A hand lever clamps a robot's square boom tube inside a surrounding ring. The lever's 10 mm screw tip would dent the tube and pinch the second tube that slides inside it, so a part goes between.

- Tube: aluminium, 60 mm square, 4 mm wall, outer corner radius 6. Its top face is the datum.
- Inside, slide pads bear on the middle 30 mm of that wall, which should stay flat.
- The ring is 30 mm long along the tube. Above the tube its window is 60.5 mm wide and 8.25 mm high, with corner radii of 5.5.
- The tip presses at the middle with 6 kN.
- The part must not creep out along the tube or fall out when the lever is loose.
- Rain and grit. 40 a year.

The force should reach the tube near its side walls, not in the middle. So the shoe is a small bridge: a 1 mm relief leaves two feet, each 3 mm wide, along the edges of a 48 mm width. They stand 21 to 24 mm from the centre, at the end of the tube's flat and well clear of the pads' 15 mm. The same width just fits the 49.5 mm between the window's corner radii.

The body is 8 mm thick, to pass under the ring with 0.25 mm to spare. As a beam it carries 6,000 × 45 / 4 = 67.5 N m on 44 × 7 mm, or 188 MPa. That suits S355 and is too near the limit for common aluminium.

A 30.5 mm groove across the top leaves a lip 3 mm high at each end. The lips straddle the ring, so the shoe stays in place. Over the lips it is 11 mm high and cannot enter the 8.25 mm gap, so it goes into the empty ring first, and the tube after it. It is milled on both faces of a flat bar, and then zinc plated against the rain.

The model, in CadQuery:

```python
"""Clamp shoe."""

import cadquery as cq

RING_W = 30
RING_PLAY = 0.5
SHOE, SHOE_FOOT, SHOE_RELIEF, SHOE_LIP = (48, 44, 8), 3, 1, 3


def make_clamp_shoe():
    width, length, t = SHOE
    # its feet lead the lever's 6 kN into the tube's side walls, clear of the pad's track; its lips straddle the ring
    return (
        cq.Workplane("XY")
        .rect(width, length)
        .extrude(t + SHOE_LIP)
        .cut(cq.Workplane("XY").rect(width - 2 * SHOE_FOOT, length).extrude(SHOE_RELIEF))
        .cut(cq.Workplane("XY").workplane(offset=t).rect(width, RING_W + RING_PLAY).extrude(SHOE_LIP))
    )


result = make_clamp_shoe()
```
